The smoothing choke in our pump controller's 70 V supply has a three-limbed iron core that is open at one end. This part closes it.

The limbs end toward one plane and are 26 mm high. The two outer ones are 13 mm wide, centred 32.5 mm either side of the middle, and touch the plane. The middle one is 26 mm wide and stops 0.6 mm short. That gap sets the inductance and must stay free of iron.

Two upright M4 bolts pass through your part, 32.5 mm either side of the middle and 6.5 mm beyond the plane. They clamp it between steel frames above and below.

The winding has 32 turns. Its current comes in pulses at twice mains frequency, 11.5 A r.m.s. with peaks of about 20 A. The middle limb then reaches 1.34 T and pulls on your part with about 480 N. Keep the iron under 1.5 T. Surroundings are dry and a little above 40 °C. One per unit makes 400 a year.

This is a plain bar, 78 x 13 x 26 mm, and flux gives it its width. What comes up the middle limb splits left and right, so each half carries half the flux. At 13 mm, half the middle limb's width, the density stays at 1.34 T. Beside the 4.5 mm bolt holes 8.5 mm of width remains, but they lie over the middle of the outer limbs, where half the flux has already turned off: 1.34 x 6.5/8.5 = 1.02 T.

The ripple would drive eddy currents through solid steel, so the bar is a stack of 0.5 mm electrical steel sheets, lying in the same plane as those of the core. Stamped I laminations come in this size.

They are interlocked as a stack of their own. Sheets laced into the core's would bridge the 0.6 mm gap, and with it the inductance would be lost. The flat long side rests on both outer limbs and so fixes the gap.

The magnetic pull bends the bar by only 480 x 65/4/732 = 11 MPa. Varnish bonds the sheets and keeps them from humming.

CAD program (FreeCAD, mm):

```python
"""Choke yoke. The outer limbs end at the plane y = 19.5, and the bar lies beyond it; x = 0 is the middle of the core, z = 0 half its height."""

import FreeCAD as App
import Part
from FreeCAD import Vector

CHOKE = (26, 26, 4.5)

a, stack, hole = CHOKE

part = Part.makeBox(3 * a, a / 2, stack, Vector(-1.5 * a, 0.75 * a, -stack / 2))
for s in (-1, 1):
    part = part.cut(Part.makeCylinder(hole / 2, stack + 2, Vector(s * 1.25 * a, a, -stack / 2 - 1)))

result = part
Part.show(result)
```
